A tracked outdoor robot of 95 kg needs something at its tail by which people lift, pull or tow it.

1. It spans two upright plates, 8 mm thick, whose inner faces are 320 mm apart. Each plate has one 9 mm hole, and the two holes are in line.
2. The holes' axis lies 56 mm behind the hull's rear wall. A gloved hand must fit between. The battery switch's key, 36 mm to one side of the middle, stands 26 mm out of that wall and reaches up to 13 mm below the axis. Beside each plate stands a frame leg, 25 mm square, with its rear face 24 mm ahead of the axis and its foot 6 mm above it.
3. Lifting the tail takes half the weight, about 470 N. Allow 1,000 N at mid-span for a jerk.
4. It also keeps the two plates at their distance.
5. It lives outdoors, in rain and disinfectant drift.
6. 20 a year.

A plain round bar does both jobs. Cut to 320 mm, its square ends set the distance between the plates, and a screw through each plate holds it.

At 20 mm diameter, 1,000 N in the middle gives 1,000 × 320 / 4 = 80 N m. The section modulus is 785 mm³, so the stress is 102 MPa, well under half of what 6061-T6 yields at. The bar leaves 46 mm to the wall, which is enough for a glove. At the legs only 15 mm is left, and at the upright key 23 mm. The legs are 268 mm apart, and the key parts that into 165 mm and 93 mm: one gloved hand, about 100 mm wide, has ample room on the wide side, but a second brushes the key on the other. That isn't good enough, as 470 N is a lift for two people. The holes, and the plates' edge behind them, must move 10 mm to the rear: that leaves 32 mm at the key and 25 mm at the legs, where a gloved finger takes about 25 mm. The bar itself stays as it is.

A tube would be lighter, but it would need plugs for the threads, and the solid bar weighs only 0.27 kg. It is sawn from stock, and both ends are drilled and tapped M8, 18 mm deep, in a jig. Black anodising protects it.

CAD program (FreeCAD, mm):

```python
"""Rear handle. Drawn along z, with the origin at its middle; on the robot it lies level, from plate to plate."""

import FreeCAD as App
import Part
from FreeCAD import Vector

SIDES = (1, -1)
PITCH = {3: 0.5, 4: 0.7, 5: 0.8, 6: 1, 8: 1.25, 10: 1.5}
END_THREAD = 18
HULL_X = 160
HANDLE_D = 20


def drilled(shape, place, way, d, depth):
    """A blind hole that ends in the drill's point."""
    hole = Part.makeCylinder(d / 2, depth, place, way)
    point = Part.makeCone(d / 2, 0, 0.3 * d, place + way * depth, way)
    return shape.cut(hole.fuse(point))


def tap_drill(d):
    return round(d - PITCH[d] + 0.01, 1)


def tapped(shape, place, way, d, depth):
    """A blind thread, drilled three pitches deeper."""
    shape = shape.cut(Part.makeCylinder(d / 2, depth, place, way))
    return drilled(shape, place, way, tap_drill(d), depth + 3 * PITCH[d])


part = Part.makeCylinder(HANDLE_D / 2, 2 * HULL_X, Vector(0, 0, -HULL_X))
for s in SIDES:
    part = tapped(part, Vector(0, 0, s * HULL_X), Vector(0, 0, -s), 8, END_THREAD)

result = part.removeSplitter()
Part.show(result)
```
